The doorway of a bench-top oven needs a lining between the cabinet's front and a cover plate set back inside it. 400 a year. Heights are from the chamber's centre, depths from the cabinet's front face.

- Front sheet: 1.2 mm thick, with an opening 262 wide whose top edge is at +132.3. The lining is joined to its back.
- Cover plate: its back face lies at depth 32.2 and needs support. Six 3.5 mm tapping screws at (±91, +123.5), (±122.5, +59) and (±122.5, -59).
- A control panel closes the doorway below -130.
- The finished case is lowered over the chamber, whose rim is 207 wide and reaches +106.5.
- Right side, depth 14, height 0: a door catch with a 16 mm threaded barrel, an 18.5 mm collar and a nut 19 across flats. It pushes with about 40 N.
- Warm, dry air; the lining is seen when the door is open.

The case comes down over the chamber, so the lining can't be a closed ring. It is two posts and a lintel, open at the bottom, cut from one blank of 1.2 mm steel. Three flanges are folded forward to meet the front sheet, where they are welded; the whole is then powder coated.

The flat is 18 mm wide. That leaves 228 mm between the posts, about 11 mm a side past the 207 mm rim, and still gives the cover's screws metal to bite. Their holes are 2.7 mm pilots.

The flanges stop 4 mm short of the two top corners, so that the folds don't collide. The inside faces stand 262 mm apart, flush with the front opening.

Only the right flange has the 16.3 mm hole for the catch. At depth 14 the nut's corners stay clear of the fold behind and the front sheet ahead.

The model, in CadQuery:

```python
"""Jamb. The chamber's centre is at z = 199; y = 0 is the back of the flat, 33.4 behind the cabinet's front face."""

import cadquery as cq

T = 1.21
PILOT = 2.7
OPENING = 262
HEADER = 331
SILL = 69
RECESS, SURROUND_INSET = 31, 8.5
SURROUND_SCREWS = [(s * x, z) for s in (-1, 1) for x, z in ((91, HEADER - SURROUND_INSET), *((OPENING / 2 - SURROUND_INSET, z) for z in (140, 258)))]
AXIS_Z = 199
CATCH_Y = 14
CATCH_D = 16


def folded(plane, x, flange, neck, t):
    """Section of folded sheet with its outer corner at (x, 0). The outer radius is 2 t."""
    return (
        plane.moveTo(x, -flange)
        .lineTo(x, -2 * t)
        .tangentArcPoint((x - 2 * t, 0), relative=False)
        .lineTo(x - neck, 0)
        .lineTo(x - neck, -t)
        .lineTo(x - 2 * t, -t)
        .tangentArcPoint((x - t, -2 * t), relative=False)
        .lineTo(x - t, -flange)
        .close()
    )


def pierced(plane, places, d, reach=3):
    """Round holes through the sheet that lies on the plane."""
    return plane.pushPoints(places).circle(d / 2).extrude(reach, both=True)


def arch(width, bottom, top, radius):
    """An upright sheet with two round top corners."""
    return (
        cq.Workplane("XZ")
        .center(0, (bottom + top) / 2)
        .rect(width, top - bottom)
        .extrude(T)
        .edges("|Y and >Z")
        .fillet(radius)
    )


def angle_frame(width, bottom, top, leg, flange, corner):
    """Two posts and a lintel of angle section, folded from one blank: the flat is at y = 0, the flanges point forward."""
    x, neck = width / 2, 2.6 * T
    flat = arch(width - 2 * neck, bottom, top - neck, corner - neck).cut(
        arch(width - 2 * leg, bottom, top - leg, 3)
    )
    post = folded(cq.Workplane("XY", origin=(0, 0, bottom)), x, flange, neck, T).extrude(top - corner - bottom)
    lintel = folded(cq.Workplane("ZY"), top, flange, neck, T).extrude(x - corner, both=True)
    return flat.union(post).union(post.mirror("YZ")).union(lintel)


result = (
    angle_frame(OPENING + 2 * T, SILL + 0.5, HEADER + T, 18, RECESS + T, 4)
    .cut(pierced(cq.Workplane("XZ"), SURROUND_SCREWS, PILOT))
    .cut(
        pierced(
            cq.Workplane("YZ", origin=(OPENING / 2, 0, 0)),
            [(CATCH_Y - RECESS - 2 * T, AXIS_Z)],
            CATCH_D + 0.3,
        )
    )
)
```
